Where a gripper's rack leaves its body, a 1 mm rubber wiper keeps oil mist out. This plate presses the wiper on and carries the sensor that tells when the jaws are nearly shut.

Datum: the wall that the wiper lies on, y = 0 in the middle, z = 0 at the body's underside.

- The wall is the back of a bay 47 wide and 17 high with 4.2 mm upper corners. A 4 mm lid continues it downward.
- Rack 12 wide × 14 high, centred at (14, 7), sliding straight out.
- Two M3 threads at (0, 11) and (0, 4).
- Sensor M8 × 1 with lock nut, centred at (−14, 7), set by its thread to within tenths of a millimetre.
- With the jaws shut, the rack's lug stops 8.5 mm from the wall.
- 400 a year, splashed and wiped.

The wiper must be pressed over the whole wall and the lid's edge, so the plate fills the bay with 0.2 mm to spare all round: 46.6 × 20.6 mm, reaching 3.8 mm below the body.

It is laser-cut from 3 mm 6061. With the squeezed rubber it stands under 4 mm off the wall, well short of the lug. The thickness also gives the sensor three turns of M8 × 1 thread. That is enough to set the distance finely, and the lock nut then holds it. The hole is tapped after cutting.

The rack's window is 13 × 15, half a millimetre clear on every side, so only the rubber touches the rack. The narrowest rim round it is 1.9 mm, at the upper corner. Both screws sit in the middle, between rack and sensor, the only place where the wall offers thread. Anodising withstands water and neutral cleaners, but the alkaline degreasers used round fryers strip it and then eat the aluminium. Before the plate is made, its material must change to bare stainless steel 304, also 3 mm thick.

The part in build123d (millimetres):

```python
"""Sensor plate, drawn flat. x is the brief's y; y is the brief's z less 60, so the body's underside is at y = -60.
z = 0 is the face on the wiper, and z points away from the wall."""

from build123d import *

CLEAR = {2: 2.4, 2.5: 2.9, 3: 3.4, 4: 4.5, 5: 5.5, 6: 6.6, 8: 9, 10: 11}
RUN_GAP = 0.5
BODY = (94, 60, 60)
LID = 4
WAY = (7.9, 20.05, 14)
BAY = (47, 17)
BAY_CORNER = 4.2
WIPER_PLATE = 3
WIPER_SCREWS = (-49, -56)
RACK_Y = (8, 20)
SENSOR, SENSOR_AT = (8, 22), (-sum(RACK_Y) / 2, WAY[2] / 2 - BODY[2])
thickness = WIPER_PLATE
play = RUN_GAP
sensor = SENSOR[0]

middle = WAY[2] / 2 - BODY[2]
with BuildPart() as part:
    with BuildSketch():
        with Locations((0, (BAY[1] - LID) / 2 - BODY[2])):
            RectangleRounded(BAY[0] - 0.4, BAY[1] + LID - 0.4, BAY_CORNER - 0.2)
        with Locations((sum(RACK_Y) / 2, middle)):
            Rectangle(RACK_Y[1] - RACK_Y[0] + 2 * play, WAY[2] + 2 * play, mode=Mode.SUBTRACT)
        with Locations(*[(0, z) for z in WIPER_SCREWS]):
            Circle(CLEAR[3] / 2, mode=Mode.SUBTRACT)
        if sensor:
            with Locations(SENSOR_AT):
                Circle(sensor / 2, mode=Mode.SUBTRACT)
    extrude(amount=thickness)

result = part.part
```
